An oven door of about 25 kg, with its centre of mass 315 mm from the hinge line, stands on a bracket at its lower corner. The bracket holds an upright M8 threaded pin, locked by a nut above and another below. Measure from the pin's axis and the bracket's upper face: the door's underside is 5 mm above, and the flat front of the case is 40 mm behind. The door's back edge, notched for the screw heads, swings past about 5 mm in front of the case. Two tapped M8 holes in the case lie 26 mm above the face, 1.5 and 23.5 mm from the axis toward the door's middle. The case ends 15.5 mm from the axis on the other side. The bracket takes the full weight and a sideways push of about 120 N; 1,000 are made a year.

The weight acts 40 mm in front of the case, so the fold is the critical section. In 4 mm 304 stainless, 50 mm wide, 250 N x 40 mm over 50 x 4²/6 gives about 75 MPa, well under the yield of 205 MPa. The sideways push acts close to the arm's own plane and adds only a few MPa.

An L cut by laser and folded once at a 5 mm radius is enough. It is centred 12.5 mm from the pin toward the door's middle, which puts it squarely over its two screws and keeps it 3 mm inside the case's edge. The upright leg rises 41 mm above the arm.

The pin's hole is tapped M8 straight through the arm, so the pin can be set in height before its nuts lock it. The screw holes are 9 mm and let the door be shifted by 0.5 mm each way. The arm's front corners are rounded.

The part in FreeCAD (millimetres):

```python
"""Bottom hinge, drawn upside down: the origin lies on the pin's axis, on the arm's upper face; z points down, x toward the door's middle and y toward the case."""

import math

import FreeCAD as App
import Part
from FreeCAD import Vector

CASE_Y = 60
HINGE_X, HINGE_Y = 389.5, 20
HINGE_W, HINGE_T, HINGE_R, HINGE_MID, HINGE_LEG, HINGE_SCREW, HINGE_PITCH = 50, 4, 5, 377, 36, 21, 22
HINGE_GAP, PIN_HOLE = {1: 5.5, -1: 5}, {1: 8.1, -1: 8}  # above and below the door; the lower hole is tapped M8


def flange(length, depth, t, r):
    """A flange that leaves the sheet along the x axis and folds down."""
    def point(y, z):
        return Vector(-length / 2, y, z)

    def bend(radius):
        k = radius * math.sqrt(0.5)
        return Part.Arc(point(0, radius - r - t), point(k, k - r - t), point(radius, -r - t)).toShape()

    profile = Part.Wire([
        bend(r + t),
        Part.makePolygon([point(r + t, -r - t), point(r + t, -depth), point(r, -depth), point(r, -r - t)]).Edges[0],
        Part.makeLine(point(r + t, -depth), point(r, -depth)),
        Part.makeLine(point(r, -depth), point(r, -r - t)),
        bend(r),
        Part.makeLine(point(0, -t), point(0, 0)),
    ])
    return Part.Face(profile).extrude(Vector(length, 0, 0))


def cut(shape, points, direction, d, depth=20):
    """Holes through one wall, at points that lie on it."""
    for p in points:
        shape = shape.cut(Part.makeCylinder(d / 2, depth, p - direction * (depth / 2), direction))
    return shape


s = -1

reach, mid = CASE_Y - HINGE_Y - HINGE_R - HINGE_T, s * (HINGE_MID - HINGE_X)

arm = Part.makeBox(HINGE_W, reach + 12, HINGE_T, Vector(mid - HINGE_W / 2, -12, 0))
inner, outer = mid - s * HINGE_W / 2, mid + s * HINGE_W / 2
for x, radius in [(inner, 16), (outer, 10)]:
    corner = [e for e in arm.Edges
              if abs(e.CenterOfMass.x - x) < 1e-4 and abs(e.CenterOfMass.y + 12) < 1e-4]
    arm = arm.makeFillet(radius, corner)
arm = arm.cut(Part.makeCylinder(PIN_HOLE[s] / 2, HINGE_T))

leg = flange(HINGE_W, HINGE_T + HINGE_GAP[s] + HINGE_LEG, HINGE_T, HINGE_R)
bracket = arm.fuse(leg.translated(Vector(mid, reach, HINGE_T))).removeSplitter()

screws = [Vector(mid + x, CASE_Y - HINGE_Y, -HINGE_GAP[s] - HINGE_SCREW) for x in (-HINGE_PITCH / 2, HINGE_PITCH / 2)]
bracket = cut(bracket, screws, Vector(0, 1, 0), 9)

result = bracket
Part.show(result)
```
